Under the upper run of a conveyor belt we need a surface for the belt to slide on. The belt is 280 mm wide and 2 mm thick. It runs between two steel beams whose inner faces are 290 mm apart, and round two 60 mm rollers whose axes are 1,467 mm apart. The belt's underside is level with the tops of the rollers. The bed becomes part of the welded steel frame and must not touch the rollers.

It carries three cartons of 10 kg, each 400 mm long and 265 mm wide, and should sag less than 0.5 mm under them. The hall is dry, and the belt starts and stops six times a minute. 200 a year.

A row of rollers would run easier, but over this length a plain sheet is enough and has no bearings to wear out. I take 3 mm S235, laser-cut to a rectangle and welded to both beams, so it also ties them together.

It is 290 mm wide, the full distance between the beams. The length is 1,391 mm: the ends stop 40 mm and 36 mm short of the roller axes, which leaves 18 mm and 15 mm between the bed's lower edges and the roller surfaces. The belt bridges that.

For sag I take a strip as long as one carton, simply supported at the beams: 98 N over 290 mm, with 400 x 3³/12 = 900 mm⁴, gives about 0.17 mm. The welded edges make it less.

There are no holes or folds. The top lies level with the tops of the rollers, and the sheet is painted with the frame. The belt slides over the top edges of both ends. Left square, as the laser cuts them, they would scrape its underside, so these two edges are rounded to 1 mm before the sheet is welded in and painted.

The model, in CadQuery:

```python
"""Slider bed. x runs along the belt, with the roller axes at x = -1262 and 205; y = 0 is midway between the beams, and z = 0 is the bed's underside, 27 above the roller axes."""

import cadquery as cq

SHEET = 3
TUBE = 60
BELT_W = 410
CROSS_RAIL_L = BELT_W - 2 * TUBE
TAIL_X = -1262
HEAD_X = 205
BED_EDGE = 1  # round top edges of both ends, which the belt slides over

result = (
    cq.Workplane("XY", origin=(TAIL_X + 40, 0, 0))
    .box(HEAD_X - 36 - (TAIL_X + 40), CROSS_RAIL_L, SHEET, centered=(False, True, False))
    .edges("|Y and >Z")
    .fillet(BED_EDGE)
)
```
